Please design the anticlockwise propeller (seen from above) for a 2.5-inch racing quadcopter; 6,000 a year.

It sits on a flat land 7.6 mm across. A 1.496 mm shaft stands 3.5 mm out of the land and should centre it. Two M2 screws on a 5 mm circle hold it down, and their threads are 2 mm deep. Outside the land, the motor's spokes lie 0.6 mm lower.

The motor gives 16 mN m at about 41,000 rpm, and we want about 2 N of thrust there. The next rotor's axis is 72 mm away. The craft's cover stands 33.7 mm from this axis at 0.5 mm above the land, and farther off higher up. Blades will hit gates and grass, and pilots change them in the field.

The cover limits the radius. The tips reach 31.4 mm, which leaves about 2.3 mm. Three blades put enough area into that disc; their chord is about 10 mm near mid-span and stands at 22 degrees at three quarters of the radius. The 2 N is an estimate until it is measured on a stand.

Polycarbonate takes knocks, and moulding suits the twisted blade. Most of the blade is 1.2 mm thick so that it fills, with edges rounded off to 0.4 mm. That is thicker than the air would like. At full speed a blade of about 0.29 g pulls with some 90 N, or 9 MPa at its root.

The hub is 8.8 mm across and 5 mm high, so a 7 mm screw uses the full 2 mm of thread. The bore is 1.485 mm, a light push fit on the shaft, with a lead-in. Two blind pockets between the screw holes keep the hub's walls even.

The part in build123d (millimetres):

```python
"""Propeller CCW."""

import functools
import math
from build123d import *

UP = (Align.CENTER, Align.CENTER, Align.MIN)
M2_CLEAR = 2.2
SHAFT_D = 1.5
PROP_PCD = 5  # propeller seat: 1.5 shaft, M2 on a 5 mm circle
HUB_D, HUB_H, BLADES = 8.8, 5, 3
HUB_GRIP, HUB_LEAD = 0.011, 0.3  # a light push fit on the shaft centres it
HUB_POCKET_D, HUB_POCKET_H = 1.8, 3.7
EDGE_LAND = 0.4  # the blade is as thin as the shop moulds polycarbonate, and rounds off to this edge
BLADE = [  # radius; leading edge y, z; trailing edge y, z; thickness; camber
    (2.0, 2.2, 3.9, -2.1, 0.7, 1.5, 0.2),
    (4.0, 3.3, 4.3, -3.1, 0.7, 1.5, 0.3),
    (6.5, 4.3, 4.8, -3.9, 0.7, 1.3, 0.45),
    (9.5, 4.8, 5.2, -4.4, 0.8, 1.2, 0.5),
    (13.5, 4.8, 5.2, -4.3, 1.1, 1.2, 0.5),
    (19.0, 4.5, 5.0, -3.9, 1.4, 1.2, 0.45),
    (24.0, 3.7, 4.6, -3.4, 1.7, 1.2, 0.35),
    (27.4, 3.0, 4.0, -2.9, 1.7, 1.2, 0.3),
    (29.0, 2.2, 3.5, -3.0, 1.4, 1.2, 0.25),
    (30.1, 0.9, 2.8, -3.2, 1.1, 1.2, 0.15),
    (30.8, -1.1, 1.9, -3.5, 0.8, 1.1, 0.1),
    (31.2, -2.8, 1.0, -3.8, 0.6, 0.7, 0.0),
]
DRAFT = 0.7
TAPER = math.tan(math.radians(DRAFT))


def polar(r, angle):
    return r * math.cos(math.radians(angle)), r * math.sin(math.radians(angle))


PROP_HOLES = [polar(PROP_PCD / 2, 90 * k) for k in range(4)]
JOURNAL_D = SHAFT_D - 0.004  # the motor's shaft, at the middle of g5


def even(rows, count):
    """Rows at even steps, on curves that pass through the given ones and never overshoot them."""
    steps = [math.hypot(b[0] - a[0], 2 * (b[1] - a[1])) + 2 for a, b in zip(rows, rows[1:])]
    rates = [[(v - u) / h for u, v in zip(a, b)] for a, b, h in zip(rows, rows[1:], steps)]
    slopes = [rates[0], *([2 * p * q / (p + q) if p * q > 0 else 0 for p, q in zip(a, b)] for a, b in zip(rates, rates[1:])), rates[-1]]
    out = []
    for i in range(count):
        s, k = i * sum(steps) / (count - 1), 0
        while k < len(steps) - 1 and s > steps[k]:
            s, k = s - steps[k], k + 1
        t, h = s / steps[k], steps[k]
        out.append([(1 + 2 * t) * (1 - t) ** 2 * a + t * (1 - t) ** 2 * h * p + t * t * (3 - 2 * t) * b + t * t * (t - 1) * h * q for a, b, p, q in zip(rows[k], rows[k + 1], slopes[k], slopes[k + 1])])
    return out


BLADE_ROWS = even(BLADE, 22)
CHORD = [0, 0.04, 0.12, 0.28, 0.5, 0.72, 0.88, 0.96, 1]


def aerofoil(row, side, hand):
    """Points from leading to trailing edge: side 1 is the back of the blade, -1 its face."""
    x, y0, z0, y1, z1, thick, camber = row
    points = []
    for t in CHORD:
        half = EDGE_LAND / 2 + (thick - EDGE_LAND) / 2 * abs(math.sin(math.pi * t ** 0.8)) ** 0.25
        normal = Vector(0, hand * (z1 - z0 + 4 * camber * (1 - 2 * t)), y0 - y1).normalized()
        points.append(Vector(x, hand * (y0 + (y1 - y0) * t), z0 + (z1 - z0) * t + 4 * camber * t * (1 - t)) + normal * side * half)
    return points


def chord_curve(points):
    return Edge.make_spline(points, parameters=CHORD)


@functools.cache
def blade(hand):
    sections = []
    for row in BLADE_ROWS:
        back, face = aerofoil(row, 1, hand), aerofoil(row, -1, hand)
        sections.append(Wire([chord_curve(back), Edge.make_line(back[-1], face[-1]), chord_curve(face), Edge.make_line(face[0], back[0])]))
    return Solid.make_loft(sections)


def hub():
    with BuildPart(mode=Mode.PRIVATE) as part:
        Cone(HUB_D / 2, HUB_D / 2 - HUB_H * TAPER, HUB_H, align=UP)
        fillet(part.edges().group_by(Axis.Z)[-1], 0.25)
    return part.part


def hub_holes():
    """The shaft's bore, which has a lead-in and no draft, two screw holes, and two pockets that keep the walls even."""
    bore = (JOURNAL_D - HUB_GRIP) / 2
    with BuildPart(mode=Mode.PRIVATE) as holes:
        Cylinder(bore, HUB_H, align=UP)
        Cone(bore + HUB_LEAD, bore, HUB_LEAD, align=UP)
        for places, d, depth in ((PROP_HOLES[::2], M2_CLEAR, HUB_H), (PROP_HOLES[1::2], HUB_POCKET_D, HUB_POCKET_H)):
            with Locations(*places):
                Cone(d / 2 + depth * TAPER * 0.75, d / 2, depth, align=UP)
    return holes.part


hand = 1

centre, one, holes = hub(), blade(hand), hub_holes()
with BuildPart() as prop:
    add(centre)
    with PolarLocations(0, BLADES):
        add(one)
    add(holes, mode=Mode.SUBTRACT)

result = prop.part
```
